Between its rollers, a rubber track belt must not be pushed onto the edge of a side plate when the rover crosses a joist. This part lies against the plate and supports the belt.

Datum: the straight line of the belt's inner tooth tips, midway between the wheels.

- Plate edge: 1.3 mm above the line.
- Two posts at ±42 mm, 21 mm above the line, have 8 mm necks that reach 5.1 mm out from the plate.
- On them turn 42 mm rollers, whose rims start 6.5 mm from the plate.
- The belt's guide rib starts 14 mm from the plate.
- Wheels of 76.1 mm radius are centred at ±146 mm, 73.8 mm above the line. One can move 2.5 mm inward.
- Load: up to 96 N, with the belt sliding at 0.44 m/s.
- Wet and gritty; no lubrication.
- 240 a year.

Rubber has to slide on this part without grease, so I choose HDPE, milled from plate in one set-up.

A 5 mm web hangs on the post necks, inside their 5.1 mm length and behind the rollers. From it a sole 12 mm wide reaches over the belt and stops 2 mm short of the rib. The sole is 4 mm thick and broken for 30 mm at each roller. Every end has a 6 x 1.5 mm ramp, so belt teeth do not catch.

The part is 224 mm long, to reach well under the wheels. Its ends slope at 26 degrees and clear the wheels by 1.5 mm, or by about 0.4 mm when the movable wheel is fully inward.

The post holes are 8.1 mm high, so the sole stays level with the rollers, and 8.6 mm long, which lets the plastic expand. With 96 N midway between them they see 96 / (2 x 8 x 5) = 1.2 MPa. With it at the end of the flat sole, 106 mm from the middle, the nearer hole takes 96 x (106 + 42) / 84 = 169 N, or 169 / (8 x 5) = 4.2 MPa; HDPE yields only above 20 MPa.

It is too soft there, though. At 1000 MPa the tapered end, averaging about 9800 mm4, bends up 96 x 64^3 / (3 x 1000 x 9800) = 0.86 mm beyond the post. The 5 x 36 mm web between the posts (19,440 mm4) tilts and adds 96 x 64^2 x 84 / (3 x 1000 x 19,440) = 0.57 mm. That makes 1.4 mm, before the window and the play in the holes add theirs, and the plate's edge is only 1.3 mm away: with this load at its end, the part as drawn lets the belt onto the edge. It must be milled from acetal instead, which also slides dry and at 2800 MPa bends 0.5 mm by the same sum.
 A 56 x 18 mm window saves weight.

The model, in FreeCAD:

```python
"""Track skid. Origin: the middle of its sole, on the face that lies on the plate."""

import math
import FreeCAD as App
import Part
from FreeCAD import Vector

POST_DY = 42
POST_NECK_D = 8
ROLLER_D = 42
SKID_L, SKID_H, SKID_SLOPE, SKID_WEB = 224, 36, 26, 5  # level with the road rollers, it keeps the belt off the plates' edges
SHOE_W, SHOE_H, SHOE_BREAK, SHOE_LEAD = 12, 4, 30, (6, 1.5)  # its sole, broken at each roller, with a lead-in at every end
SKID_PLAY, SKID_FLOAT, SKID_WINDOW = 0.1, 0.5, (56, 18)  # on the posts' necks: up and across, and lengthwise


def polygon(points):
    points = [Vector(x, y, 0) for x, y in points]
    return Part.Face(Part.makePolygon(points + points[:1]))


def slot(x, y, between, width):
    """A slot along x, with its ends' centres the given distance apart."""
    c, r = between / 2, width / 2
    a, b = Vector(x - c, y - r, 0), Vector(x + c, y - r, 0)
    d, e = Vector(x + c, y + r, 0), Vector(x - c, y + r, 0)
    return Part.Face(Part.Wire([
        Part.LineSegment(a, b).toShape(),
        Part.Arc(b, Vector(x + c + r, y, 0), d).toShape(),
        Part.LineSegment(d, e).toShape(),
        Part.Arc(e, Vector(x - c - r, y, 0), a).toShape(),
    ]))


def skid_outline():
    """Origin: the middle of the sole. Its ends slope to pass under the wheels."""
    end, (lead_l, lead_h) = SKID_L / 2, SHOE_LEAD
    side = [(end - lead_l, 0), (end, lead_h), (end, SHOE_H), (end - (SKID_H - SHOE_H) / math.tan(math.radians(SKID_SLOPE)), SKID_H)]
    outline = polygon(side + [(-x, y) for x, y in side[::-1]])
    slots = [slot(x, ROLLER_D / 2, SKID_FLOAT, POST_NECK_D + SKID_PLAY) for x in (-POST_DY, POST_DY)]
    window_l, window_h = SKID_WINDOW
    slots.append(slot(0, ROLLER_D / 2, window_l - window_h, window_h))
    return outline.cut(slots).Faces[0]


def shoe_outlines():
    (lead_l, lead_h), near, far = SHOE_LEAD, POST_DY - SHOE_BREAK / 2, POST_DY + SHOE_BREAK / 2
    shoes = []
    for start, end in ((-SKID_L / 2, -far), (-near, near), (far, SKID_L / 2)):
        shoes.append(polygon([(start + lead_l, 0), (end - lead_l, 0), (end, lead_h), (end, SHOE_H), (start, SHOE_H), (start, lead_h)]))
    return shoes


skid = skid_outline().extrude(Vector(0, 0, SKID_WEB))
skid = skid.multiFuse([shoe.extrude(Vector(0, 0, SHOE_W)) for shoe in shoe_outlines()])

result = skid.removeSplitter()
Part.show(result)
```
